- What it does: holds a toothed rack above a steel tube, along a 750 mm length of a robot track.
- Origin: the rack's back plane, the tube's top and the start of the length.
- The rack is 24 × 24 mm with its teeth facing away from the back plane. Its underside is 25 mm above the tube. M6 screws stand 8 mm in front of the back plane, every 125 mm from 62.5 mm.
- A sheet guard lies against a face 4 mm behind the back plane. Its M4 screws are 19 mm above the tube, at 225, 475 and 725 mm.
- The tube's flat top ends 19.9 mm in front of the back plane.
- The pinion drives with up to 4 kN along the rack and pushes it backwards with 1.6 kN. Its teeth are helical, so it also pushes the rack up or down with 1.4 kN, depending on the direction of drive.
- The rack must lie straight, yet slide lengthwise to be set to pitch.
- 560 a year, indoors.

The rack needs a straight back stop and freedom lengthwise, so I use a plain shoulder and no dowels. The shoulder is 4 mm wide, which fills the space between rack and guard, and 4 mm high. It takes the pinion's 1.6 kN of backward push directly, so the screws only have to clamp. Their friction alone holds the rack lengthwise: the eight M6 screws of a 1000 mm rack, of class 12.9 and tightened to 11 kN each, hold 13 kN at a friction of 0.15, against 4 kN of thrust. The 1.4 kN of lift takes only 0.2 kN off that.

The body is S235 flat bar, 20 mm wide and 25 mm high under the rack. It is welded to the tube, then milled, ground and tapped once the bed section has been stress relieved. The rack overhangs it by 8 mm on the tooth side, which keeps the bar on the tube's flat top.

Six M6 threads are blind, 16 mm deep. Three M4 threads, 9 mm deep, enter the back face for the guard. Their drill ends under the line of the rack screws, but they lie at least 37 mm from the nearest one, so the holes never meet.

The bar stops 1 mm short at each end.

CAD program (FreeCAD, mm):

```python
"""Rack seat. x counts from the bar's back face, where the guard lies; the rack's back plane is at x = 4."""

import math
import FreeCAD as App
import Part
from FreeCAD import Vector

DOWN = Vector(0, 0, -1)
RIGHT = Vector(1, 0, 0)
COARSE_PITCH = {4: 0.7, 5: 0.8, 6: 1, 8: 1.25, 10: 1.5, 12: 1.75, 16: 2, 20: 2.5}


def grid(xs, ys, zs):
    return [Vector(x, y, z) for x in xs for y in ys for z in zs]


LONG = 3900
BEAM_TOP = 190
SET_BACK = 1  # at each end of the seat
SHOULDER_H = 4  # the rack lies against a shoulder that is ground in one setting with its seat
RACK_L = 1000
RACK_COUNT = 14
RACK_START = 150
RACK_SEAT_W = 20
RACK_SEAT_H = 25
RACK_SHOULDER_W = 4
RACK_SEAT_L = 750
ODD_RACK_SEATS = [(0, 900), (2 * LONG - 900, 900), (2 * LONG, 850), (3 * LONG, 950)]  # start, length: one makes up each section
RACK_SEAT_STARTS = [sum(odd) + k * RACK_SEAT_L for odd, count in zip(ODD_RACK_SEATS, (8, 0, 4, 2)) for k in range(count)]
RACK_HOLE_X = 8
RACK_HOLE_PITCH = 125
RACK_SCREW_Y = [RACK_HOLE_PITCH * (k + 0.5) for k in range(RACK_L // RACK_HOLE_PITCH)]
RACKS = [RACK_START + k * RACK_L for k in range(RACK_COUNT)]
RACK_SCREWS = [y + v for y in RACKS for v in RACK_SCREW_Y]
GUARD_L, SHORT_GUARD_L, GUARD_SCREW_PITCH, GUARD_SCREW_Z = 1000, 750, 250, 209
GUARD_STARTS = [k * GUARD_L for k in range(12)]
SHORT_GUARD_STARTS = [len(GUARD_STARTS) * GUARD_L + k * SHORT_GUARD_L for k in range(3)]
GUARD_SCREWS = range(GUARD_SCREW_PITCH // 2, SHORT_GUARD_STARTS[-1] + SHORT_GUARD_L, GUARD_SCREW_PITCH)


def slab(xs, ys, zs):
    """A box between two values on each axis."""
    size = [max(v) - min(v) for v in (xs, ys, zs)]
    return Part.makeBox(*size, Vector(min(xs), min(ys), min(zs)))


def pilot(d, depth):
    """Diameter and full depth of the drill that starts a blind tapped hole."""
    pitch = COARSE_PITCH[d]
    return round(d - pitch + 0.01, 1), depth + 3 * pitch


def drill_point(d):
    return d / 2 / math.tan(math.radians(118 / 2))


def cut_holes(shape, table):
    for d, depth, along, points in table:
        drill_d, drill_depth = pilot(d, depth)
        for p in points:
            shape = shape.cut(Part.makeCylinder(d / 2, depth, p, along))
            shape = shape.cut(Part.makeCylinder(drill_d / 2, drill_depth, p, along))
            shape = shape.cut(Part.makeCone(drill_d / 2, 0, drill_point(drill_d), p + along * drill_depth, along))
    return shape


def rack_seat_holes(start, length):
    """Blind tapped holes: thread, depth, direction, points."""
    screws, guards = ([y - start for y in ys if 0 < y - start < length] for ys in (RACK_SCREWS, GUARD_SCREWS))
    return [(6, 16, DOWN, grid([RACK_SHOULDER_W + RACK_HOLE_X], screws, [RACK_SEAT_H])),
            (4, 9, RIGHT, grid([0], guards, [GUARD_SCREW_Z - BEAM_TOP]))]


start = RACK_SEAT_STARTS[0]
length = RACK_SEAT_L

part = slab((0, RACK_SEAT_W), (SET_BACK, length - SET_BACK), (0, RACK_SEAT_H + SHOULDER_H))
part = part.cut(slab((RACK_SHOULDER_W, RACK_SEAT_W), (0, length), (RACK_SEAT_H, RACK_SEAT_H + SHOULDER_H)))
part = cut_holes(part, rack_seat_holes(start, length))

result = part
Part.show(result)
```
